- Job: one side of the first link of a desktop robot arm. It takes the torque of the shoulder reducer and carries the elbow reducer's output.
- Datum: shoulder axis on the plate's inner face; y along the link, z outward; mm.
- Shoulder reducer at y 0: body Ø62 reaches z 4; output flange Ø44 ends at z 6.5, six M3 threads on Ø27.
- Elbow reducer at y 128: body Ø40 reaches z 4; flange Ø30 ends at z 6.5, six M3 on Ø21.
- On the outer face, each axis gets a decorative ring (Ø36 and Ø31) that lies flat over the screws, held by a cap with an M10 × 0.75 stem reaching 2.4 deep.
- Joint housings and their covers turn as near as 0.5 mm to the inner face.
- Torque: 12.8 N m rated and 24 peak at the shoulder; 8.4 and 11 at the elbow.
- Low mass matters, since the shoulder lifts it.
- 150 a year, used indoors.

The stack at the flange sets the thickness: 6.5 mm to its seat, 2.8 mm of web under the screws and 3.2 mm to sink their heads below the rings make 12.5.

At peak torque each shoulder screw has to pass 24 / (6 × 0.0135) = 296 N by friction. At a coefficient of 0.15 that takes 2 kN of preload, which a well-tightened M3 screw can give.

I mill the plate from 7075. The shoulder end is a radius of 35, which leaves 3.25 mm round the 63.5 bore for the reducer's body. The link tapers to 54 wide at its elbow end. Each flange sits in a 2 mm deep pilot, so the screws don't locate it.

Between the two bores the plate is hollowed from the inside to 3 mm side walls, 2.25 mm walls round the bores and a 2.5 mm floor. A rebate 1.21 deep takes a sheet that closes it flush. The caps screw into the plate on each axis.

The part in CadQuery (millimetres):

```python
"""Lower drive plate."""

from math import acos, atan2, cos, degrees, hypot, radians, sin
import cadquery as cq

LOWER_LENGTH = 128
CLEARANCE = {2: 2.4, 2.5: 2.9, 3: 3.4, 4: 4.5, 5: 5.5}
COUNTERBORE = {2: 4.2, 2.5: 4.9, 3: 6, 4: 7.6, 5: 9.5}
LEAD = 0.3
DOT, DOT_PITCH, DOT_INSET = 1.1, 4.5, 4.5
GAP = 29.5
LOWER_THICK, LOWER_RADIUS, LOWER_END, LOWER_END_HALF, LOWER_CORNER = 12.5, 35, 24.5, 27, 8
PLATE_EDGE, PLATE_INNER_EDGE = 2, 1
PLATE_WALL = 3
PLATE_FLOOR = 2.5
SKIN = 1.21
SKIN_INSET = 1.5
CAP_THREAD, OUTPUT_SINK = (10, 0.75), 3.2  # the screws' heads lie under the rings
LINK_JOINTS = ("shoulder", "lower elbow")
SIZE_17 = dict(length=22, body=62, output=44, bolts=27, bolt=3)
SIZE_11 = dict(length=22, body=40, output=30, bolts=21, bolt=3)
REDUCERS = {"shoulder": dict(SIZE_17, face=-14), "lower elbow": dict(SIZE_11, face=-14)}
OUTPUT_PILOT = 2


def polar(radius, angle):
    return radius * cos(radians(angle)), radius * sin(radians(angle))


def rounded(face, radius):
    """The face with its outer corners rounded, as a cutter leaves a pocket."""
    wire = face.outerWire().offset2D(-radius, "arc")[0]
    return cq.Face.makeFromWires(wire.offset2D(radius, "arc")[0])


def inset(face, amount):
    return cq.Face.makeFromWires(face.outerWire().offset2D(-amount, "intersection")[0])


def prism(face, height):
    return cq.Workplane(obj=cq.Solid.extrudeLinear(face, cq.Vector(0, 0, height)))


def lower_outline():
    end = LOWER_LENGTH + LOWER_END
    way = degrees(atan2(end, LOWER_END_HALF) - acos(LOWER_RADIUS / hypot(end, LOWER_END_HALF)))
    x, y = polar(LOWER_RADIUS, way)
    sketch = (
        cq.Sketch()
        .segment((x, y), (LOWER_END_HALF, end))
        .segment((LOWER_END_HALF, end), (-LOWER_END_HALF, end))
        .segment((-LOWER_END_HALF, end), (-x, y))
        .arc((-x, y), (0, -LOWER_RADIUS), (x, y))
        .assemble()
        .vertices(">Y")
        .fillet(LOWER_CORNER)
    )
    return sketch.reset().faces().val()


def plate_dots(shape):
    """Even steps along the inset outline, from the top of its left side."""
    edges = inset(shape, DOT_INSET).Edges()
    around = sum(edge.Length() for edge in edges)
    pitch = around / round(around / DOT_PITCH)
    left = min(edges, key=lambda e: e.Center().x)
    point = max(left.positionAt(0), left.positionAt(1), key=lambda p: p.y)
    dots, ahead = [], 0
    while edges:
        edge = min(edges, key=lambda e: min((e.positionAt(t) - point).Length for t in (0, 1)))
        edges.remove(edge)
        start, end = sorted((0, 1), key=lambda t: (edge.positionAt(t) - point).Length)
        while ahead < edge.Length() - 1e-4:
            place = edge.positionAt(start + (end - start) * ahead / edge.Length())
            dots.append((place.x, place.y))
            ahead += pitch
        ahead -= edge.Length()
        point = edge.positionAt(end)
    return dots


def hollow_plate(shape, thick, room):
    """A plate with its rounded edges and dots, a rebate for the skin."""
    dot = cq.Solid.makeCone(DOT / 2, 0, DOT / 2, dir=cq.Vector(0, 0, -1))
    dots = (
        cq.Workplane("XY", origin=(0, 0, thick))
        .pushPoints(plate_dots(shape))
        .eachpoint(lambda loc: dot.moved(loc), True)
    )
    return (
        prism(shape, thick)
        .faces(">Z").edges().fillet(PLATE_EDGE)
        .faces("<Z").edges().fillet(PLATE_INNER_EDGE)
        .cut(prism(inset(shape, SKIN_INSET), SKIN))
        .cut(prism(room, thick - PLATE_FLOOR))
        .cut(dots)
    )


def middle_room(shape, length, bosses):
    """The hollow between the bosses at the two ends"""
    room = (
        cq.Sketch()
        .face(inset(shape, PLATE_WALL).outerWire())
        .push([(0, length / 2)])
        .rect(80, length - 12, mode="i")
        .reset()
    )
    for y, diameter in zip((0, length), bosses):
        room = room.push([(0, y)]).circle(diameter / 2, mode="s").reset()
    return rounded(room.faces().val(), 4.9)


def output_seat(joint):
    """How far a reducer's output flange reaches into its plate."""
    return REDUCERS[joint]["length"] - REDUCERS[joint]["face"] - GAP


shape, length, thick = lower_outline(), LOWER_LENGTH, LOWER_THICK
plate = hollow_plate(shape, thick, middle_room(shape, length, [REDUCERS[joint]["body"] + 6 for joint in LINK_JOINTS]))

# each reducer reaches into the plate, and its output flange sits in a pilot
for y, joint in zip((0, length), LINK_JOINTS):
    size, seat = REDUCERS[joint], output_seat(joint)
    body, output, cap = (size["body"] + 1.5) / 2, size["output"] / 2, CAP_THREAD[0] / 2
    pilot = seat - OUTPUT_PILOT
    bore = (
        cq.Workplane("XZ", origin=(0, y, 0))
        .polyline([
            (0, 0), (body, 0), (body, pilot),
            (output + LEAD, pilot), (output, pilot + LEAD), (output, seat),
            (cap, seat), (cap, thick + 1), (0, thick + 1),
        ])
        .close()
        .revolve(360, (0, 0, 0), (0, 1, 0))
    )
    plate = (
        plate.cut(bore)
        .copyWorkplane(cq.Workplane("XY", origin=(0, y, thick)))
        .polarArray(size["bolts"] / 2, 0, 360, 6)
        .cboreHole(CLEARANCE[size["bolt"]], COUNTERBORE[size["bolt"]], OUTPUT_SINK)
    )

result = plate
```
